- The screw that locks the slope of a tilting instrument head. A hand knob turns it, and its inner end presses a wedge shoe onto the head's axle.
- Millimetres run outward from the axle's axis:
  - shoe: flat top at 14, 6 wide;
  - aluminium casting: M8 thread, boss top at 30;
  - plastic housing: outer surface at about 62, with a 13.2 mm hole;
  - bakelite knob: moulded round the stud from 67 to 91, with an 11 mm core.
- The user tightens with 1.5 to 2 Nm. At 1.5 Nm the shoe needs 940 N; take a torque factor of 0.2.
- Half a turn back must free the shoe, and the stud must also screw out by hand.
- Indoor laboratory air, with splashes of water, ethanol and acetone.
- Quantity: 3,000 a year.

Pressing the shoe with 940 N from a 1.5 Nm hand torque is what the M8 thread gives: 1.5 / (0.2 x 0.008) = 940 N. The stud is a row of diameters on one axis, so it is turned from free-cutting steel and nickel-plated against splashes.

- **Point:** 5 mm across, 4.4 at its face, so it lies within the 6 mm shoe. The pressure is 940 / 15.2 mm² = 62 MPa. It is thinner than the thread's root, so an end that spreads a little still screws out.
- **Thread:** it runs out to 36 and fills the outer 12.5 mm of the boss.
- **Relief:** 6.2 mm across, the thinnest section between knob and thread. At 2 Nm it sees 16 x 2,000 / (π x 6.2³) = 43 MPa.
- **Shank:** 11 mm, to fill the knob's core, with 1.1 mm all round in the housing's hole. It starts at 39, 9 mm above the boss, so it cannot land there before the shoe is tight.
- **Knurl:** 29 straight grooves, 0.5 mm deep, made on the same lathe. They run from 69 to 89, and the bakelite fills them. On a smooth shank it must hold 2,000 / 5.5 = 364 N at 2 Nm by its shrinkage alone, and once that grip eases the knob turns on the stud. The grooves' flanks offer 29 x 0.5 x 20 = 290 mm², and at their middle radius the force is 2,000 / 5.25 = 381 N, so the bakelite sees 1.3 MPa. The shank stays smooth for 2 mm at either end of the knurl, which closes the grooves and keeps the knob from pulling off.

The model, in CadQuery:

```python
"""Tilt stud."""

import cadquery as cq

SHOE_LUG = (6, 14)

STUD_M = 8
STUD_D = 11
STUD_TOP = 91
KNURL, KNURL_DEPTH, KNURL_GROOVES = (69, 89), 0.5, 29  # within the knob, closed at both ends
STUD_PROFILE = [(2.2, SHOE_LUG[1]), (2.5, SHOE_LUG[1] + 0.3), (2.5, 16), (STUD_M / 2, 17.5), (STUD_M / 2, 36), (3.1, 36), (3.1, 39), (STUD_D / 2, 39),
                (STUD_D / 2, STUD_TOP)]


def make_turned(*corners):
    """Revolves (r, z) corners about Z."""
    return (
        cq.Workplane("XZ")
        .polyline([(0, corners[0][1]), *corners, (0, corners[-1][1])])
        .close()
        .revolve(360, (0, 0), (0, 1))
    )


def knurl_grooves():
    """Straight V grooves, which the knob's bakelite fills."""
    return (
        cq.Workplane("XY", origin=(0, 0, KNURL[0]))
        .polarArray(STUD_D / 2, 0, 360, KNURL_GROOVES)
        .polygon(4, 2 * KNURL_DEPTH)
        .extrude(KNURL[1] - KNURL[0])
    )


result = make_turned(*STUD_PROFILE).cut(knurl_grooves())
```
